- Slides in a grab pole's upper tube and sets the coarse height for ceilings of 2,440 to 3,050 mm. An 8 mm pin holds it.
- Upper tube: 34.1 mm bore, 684 mm long; its pin hole is 96 mm below its top end. A screw fills its lowest 50 mm.
- Extension: 34.1 mm bore, fixed on this part's upper end. Its lower end may come within 3 mm of the upper tube.
- In that lowest setting the pole suits 2,373 mm, and a jack adds up to 279 mm.
- Load: 2,500 N of thrust through the pin. At the highest setting, 430 N sideways at the ceiling, 738 mm above the upper tube; beyond that the pole below yields.
- Moved by hand at installation only; mass counts.
- 30,000 a year.

From 2,373 mm the jack reaches 2,652 mm, so two more steps must cover the rest. Each must be more than 199 mm to reach 3,050 mm, and less than 279 mm to leave no gap. I take 220 mm, which reaches 3,092 mm. The three holes are 31, 251 and 471 mm from the lower end.

The length is 620 mm. Of that, 50 mm is welded into the extension, and at the highest setting 127 mm stays in the upper tube.

Tube of 33.7 x 1.5 mm in S355 slides with 0.4 mm of play. The pin bears at 2,500 / (2 x 1.5 x 8) = 104 MPa. The tightest place is the middle hole when it stands clear, 614 mm below the ceiling: 430 x 614 / 808 mm³ = 327 MPa, plus 20 from the thrust, against a yield of 355. I accept that margin to save weight.

It is sawn, drilled and zinc plated but not painted, because paint would use up the play.

The part in FreeCAD (millimetres):

```python
"""Inner tube."""

import FreeCAD as App
import Part
from FreeCAD import Vector

INNER_D = 33.7  # everything that goes inside a pole tube
INNER_WALL = 1.5
POLE_L = 1352
UPPER_L = 684
BASE_T = 6
FLOOR_PAD_T = 3
SCREW_PLAIN = 12
JACK_SET = 80  # thread above the nut
NUT_H = 13
THRUST_T = 3
SLIP_T = 2
PIN_HOLE = 8.5  # for an ISO 2341 clevis pin of 8
PIN_DOWN = 96  # height pin under the upper tube's end
BEAD_GAP = 3  # between upper tube and extension, for the weld
HOLE_STEP, HOLE_COUNT = 220, 3  # for ceilings of 8, 9 and 10 ft
INNER_L = 620
INNER_SEAT = 50  # inside the extension
POLE_Z = FLOOR_PAD_T + BASE_T
POLE_TOP = POLE_Z + POLE_L
NUT_Z = POLE_TOP + THRUST_T + SLIP_T
UPPER_Z = NUT_Z + NUT_H + JACK_SET + SCREW_PLAIN
HEIGHT_PIN_Z = UPPER_Z + UPPER_L - PIN_DOWN
EXTENSION_Z = UPPER_Z + UPPER_L + BEAD_GAP
INNER_Z = EXTENSION_Z + INNER_SEAT - INNER_L
HEIGHT_HOLES = [HEIGHT_PIN_Z - INNER_Z - k * HOLE_STEP for k in range(HOLE_COUNT)]


def tube(d, wall, length):
    """A cut length of round tube, standing on z = 0."""
    return Part.makeCylinder(d / 2, length).cut(Part.makeCylinder(d / 2 - wall, length))


pin_holes = [
    Part.makeCylinder(PIN_HOLE / 2, 2 * INNER_D, Vector(0, -INNER_D, z), Vector(0, 1, 0))
    for z in HEIGHT_HOLES
]
inner = tube(INNER_D, INNER_WALL, INNER_L).cut(pin_holes)

result = inner
Part.show(result)
```
